One is needed a year: the upper half of the cooled inner wall of a 23.6 kN oxygen and methane rocket engine. It goes into a welded stainless shell from above and is furnace-brazed there. Heights are from the throat. The shell's bore is 131 mm at the throat, curves and widens to 172 mm by 82 mm up, and stays at 172 to its rim at 364; this half ends at 359. The gas side must be 124 mm at the throat and 164 in the chamber, to suit the injector, before 0.3 mm of zirconia is sprayed on it. A matching lower half ends at the throat, is brazed to this one there and hands over liquid methane round its outer edge; the methane must reach the top and leave there as a film, turned inward by the injector's skirt 5.2 mm above. Expect 15 bar of gas, 19 at most, methane at up to 24.5 bar, and about 2 MW/m² at the throat, through the zirconia. The shell carries all outside loads.

The heat decides the material. Through 1.5 mm of copper, 2 MW/m² costs about 8 K; through stainless it would cost over 150 K. The shell takes the loads, so soft copper will do. The 0.3 mm of zirconia, at about 1 W/(m K), takes some 600 K before the heat reaches the copper; left bare, the copper would get far more than 2 MW/m². The model shows the copper alone.

The liner is turned from hollow bar, then 120 channels, 2 mm wide, are milled in its outside. They are 2 mm deep at the throat and 3 in the chamber, which leaves hot walls of 1.5 and 1 mm. With 24.5 bar in a channel and no gas pressure, the thin wall bends at about 0.5 x 2.45 x (2/1)² = 5 MPa. The channels lie in 12 sets of ten with parallel walls.

The ribs between channels are brazed to the shell with 0.05 mm clearance all round. At the throat a 1 mm chamfer on the outer edge makes a ring passage with the lower half, so the two sets of channels needn't line up. The 1.5 mm of end face inside the channels is brazed to the lower half, to keep the methane from the gas. At the top the channels are open and release the film.

The model, in build123d:

```python
"""Chamber liner. z = 0 is the nozzle's exit; the throat is at z = 131."""

from math import asin, atan2, cos, hypot, sin
from build123d import *

CUT = Mode.SUBTRACT
EXIT_Z, EXIT_D, THROAT_Z, WAIST_D, NOZZLE_H = 330, 196, 131, 135, 320
CHAMBER_D, CHAMBER_L = 180, 136
SHELL_WALLS, CHANNEL_DEPTHS, HOT_WALLS = (8, 2, 4), (1.5, 2, 3), (2.5, 1.5, 1)  # at the exit, the throat of 124 and the chamber
THROAT_BLEND, SHOULDER_Z = 80, 210
WALL_BLENDS, CHANNEL_BLENDS = (THROAT_BLEND, 20), (70, 10)  # at throat and shoulder
CHANNELS, CHANNEL_W, CHANNEL_SETS, RUN_OUT_R = 120, 2, 12, 4  # the walls of each set of channels are parallel
MANIFOLD_FROM = 6
BRAZE_GAP = 0.05
LINER_CHAMFER = 1
FLANGE_T = 20
NECK_L = 14
FLANGE_Z = EXIT_Z + NOZZLE_H + CHAMBER_L + NECK_L
INJECTOR_Z = FLANGE_Z + FLANGE_T


def cone_angle(radius, z, throat_r, blend):
    """The half angle of the cone that runs from a point of the wall into the throat's arc."""
    inward, along = throat_r + blend - radius, abs(z - THROAT_Z)
    return asin(blend / hypot(inward, along)) - atan2(inward, along)


def nozzle_contour(exit_r, throat_r, chamber_r, top=NOZZLE_H, blends=WALL_BLENDS):
    """A cone out to the exit and one in from the chamber, blended at the throat."""
    blend, shoulder = blends
    low, high = ((throat_r + blend * (1 - cos(angle)), THROAT_Z + blend * sin(angle))
                 for angle in (-cone_angle(exit_r, 0, throat_r, blend), cone_angle(chamber_r, SHOULDER_Z, throat_r, blend)))
    with BuildLine() as contour:
        Line((exit_r, 0), low)
        ThreePointArc(low, (throat_r, THROAT_Z), high)
        Polyline(high, (chamber_r, SHOULDER_Z), (chamber_r, top))
        if shoulder:
            fillet(contour.vertices().sort_by(Axis.Y)[-2], shoulder)
    return contour.wire()


def nozzle_wall(inside, outside):
    """The half section between two contours."""
    with BuildSketch(Plane.XZ) as wall:
        with BuildLine():
            add([inside, outside])
            for end in (0, -1):
                Line(*(contour.vertices().sort_by(Axis.Y)[end] for contour in (inside, outside)))
        make_face()
    return wall.sketch


NOZZLE_OUTSIDE = (EXIT_D / 2, WAIST_D / 2, CHAMBER_D / 2)
NOZZLE_INSIDE = [r - wall for r, wall in zip(NOZZLE_OUTSIDE, SHELL_WALLS)]
CHANNEL_PATH = [r - depth + CHANNEL_W / 2 for r, depth in zip(NOZZLE_INSIDE, CHANNEL_DEPTHS)]
LINER_OUTSIDE = [r - BRAZE_GAP for r in NOZZLE_INSIDE]
LINER_INSIDE = [r - depth - wall for r, depth, wall in zip(NOZZLE_INSIDE, CHANNEL_DEPTHS, HOT_WALLS)]
LINER_TOP = INJECTOR_Z - EXIT_Z
SET_ANGLE = 360 / CHANNEL_SETS
CHANNEL_TILTS = [360 * (k + 0.5) / CHANNELS - SET_ANGLE / 2 for k in range(CHANNELS // CHANNEL_SETS)]


def channel_path():
    """The middle of a channel's round floor: it starts near the foot of the lower half, and is open at the liner's top."""
    cone, *rest = nozzle_contour(*CHANNEL_PATH, LINER_TOP + CHANNEL_W, CHANNEL_BLENDS).edges().sort_by(Axis.Y)
    low, high = (Vector(vertex) for vertex in cone.vertices().sort_by(Axis.Y))
    start = low + (high - low) * (MANIFOLD_FROM + RUN_OUT_R) / high.Y
    with BuildLine() as path:
        JernArc(start, (low - high).normalized(), RUN_OUT_R, 75)
        Line(start, high)
        add(rest)
    return path.wire()


def channel(tilt):
    """A channel that lies so far round from the middle of its set."""
    with BuildPart() as piece:
        with BuildSketch(Plane.XY.offset(LINER_TOP + CHANNEL_W)):
            with Locations(Pos(CHANNEL_PATH[2], 0) * Rot(0, 0, -tilt)):
                SlotCenterPoint((1.2, 0), (0, 0), CHANNEL_W)  # reaches past the ribs' tops
        sweep(path=Plane.XZ * channel_path())
    return Rot(0, 0, tilt) * piece.part


def liner_section(keep):
    """The liner is parted at the throat, to go into the shell from both ends; there the chamfers link the channels of its two parts."""
    wall = nozzle_wall(*(nozzle_contour(*radii, LINER_TOP) for radii in (LINER_INSIDE, LINER_OUTSIDE)))
    half = wall.face().split(Plane.XY.offset(THROAT_Z), keep)
    return half.chamfer_2d(LINER_CHAMFER, LINER_CHAMFER, [half.vertices().sort_by_distance((LINER_OUTSIDE[1], 0, THROAT_Z))[0]])


keep = Keep.TOP

wall, channels = liner_section(keep), [channel(tilt) for tilt in CHANNEL_TILTS]
with BuildPart() as piece:
    revolve(wall, Axis.Z)
    with PolarLocations(0, CHANNEL_SETS):
        add(channels, mode=CUT)

result = piece.part
```
